Design the final gear of the drive that swings a toy dog's head: it turns a 3 mm steel crank shaft at 35 rpm, 3:1 slower than a 10-tooth pinion of module 0.6, 20 degrees and +0.3 profile shift, 12.1 mm away. Heights are from the gear case's seam: the pinion's teeth reach from 0.1 to 7.6 mm, a 4.4 mm collar on the shaft ends at 1.6 mm, and the lid's inner face lies at 7.8 mm. The gear passes 43 mN m in normal running and an estimated 137 mN m at stall, and runs in grease; 100,000 are needed a year.

This stage carries the most torque in the drive, so the gear fills the height it is given. Its 30 teeth run from the collar's face at 1.6 mm up to 7.45 mm. At stall they see 137 mN m / 9 mm = 15 N over 5.85 mm, or 2.6 N per millimetre.

Moulded solid, a body that thick would sink and distort the teeth. I leave a 2 mm web at the collar's end, with a 6 mm hub and a rim about 1.5 mm thick under the teeth. Radii of 1 mm join the web to both, since the torque passes through those corners.

The hub stands 0.2 mm above the teeth and runs 0.15 mm from the lid, so only its small face can rub. The bore is 2.92 mm, a press on the shaft, with a chamfer at the end that goes on first. The material is acetal, for wear and quiet running.

CAD program (CadQuery, mm):

```python
"""Crank gear."""

from math import acos, cos, degrees, pi, radians, sin, tan
import cadquery as cq

DRAFT = 0.6  # degrees, on the hub and the inside of the rim
SLOPE = tan(radians(DRAFT))


def polar(r, angle):
    return r * cos(radians(angle)), r * sin(radians(angle))


def turned(points):
    """A profile of (radius, height) turned about Z."""
    return cq.Workplane("XZ").polyline(points).close().revolve(360, (0, 0, 0), (0, 1, 0))


PRESSURE = 20
SHIFT = 0.3
BACKLASH = 0.06
CRANK_MODULE = 0.6  # the neck's last stage, which carries the most
GEAR_PRESS = 0.08
CRANK_SHAFT_D = 3
CASE_HALF = 7.8
CRANK_TEETH = 30


def tip_r(teeth, shift, module):
    return module * (teeth / 2 + 1 + shift)


CRANK_GEAR_Z = (1.6, 7.45)


def spur(teeth, low, high, shift, module):
    """Involute teeth, the first of them on +x."""
    pitch = module * teeth / 2
    base, root, tip = pitch * cos(radians(PRESSURE)), pitch - module * (1.25 - shift), tip_r(teeth, shift, module)
    involute = lambda r: degrees(tan(a := acos(min(base / r, 1))) - a)
    half = lambda r: degrees((pi * module / 2 + 2 * shift * module * tan(radians(PRESSURE)) - BACKLASH) / 2 / pitch) + involute(pitch) - involute(r)
    radii = (root, (root + tip) / 2, tip)
    outline = cq.Workplane("XY", origin=(0, 0, low))
    for k in range(teeth):
        up, down = ([polar(r, 360 * k / teeth + s * half(r)) for r in radii] for s in (-1, 1))
        outline = outline.lineTo(*up[0]) if k else outline.moveTo(*up[0])
        outline = outline.threePointArc(up[1], up[2]).lineTo(*down[2]).threePointArc(down[1], down[0])
    return outline.close().extrude(high - low)


(low, high), d, hub, rim, web = CRANK_GEAR_Z, CRANK_SHAFT_D - GEAR_PRESS, 6, 13.2, 2
floor, foot, top = low + web, low + 1, CASE_HALF - 0.15

# leaves a web between hub and rim
pocket = turned([(0, floor), (rim / 2, floor), (rim / 2 + SLOPE * (high - floor), high), (0, high)])
post = turned([(0, foot), (hub / 2 + SLOPE * (top - foot), foot), (hub / 2, top), (0, top)])

result = (
    spur(CRANK_TEETH, low, high, -SHIFT, CRANK_MODULE)
    .cut(pocket)
    .union(post)
    .edges("%CIRCLE")
    .filter(lambda e: abs(e.Center().z - floor) < 0.01)
    .fillet(web / 2)
    .faces("<Z")
    .workplane(origin=(0, 0, low))
    .hole(d)
    .faces("<Z")
    .edges(cq.selectors.NearestToPointSelector((0, 0, low)))
    .chamfer(0.3)
)
```
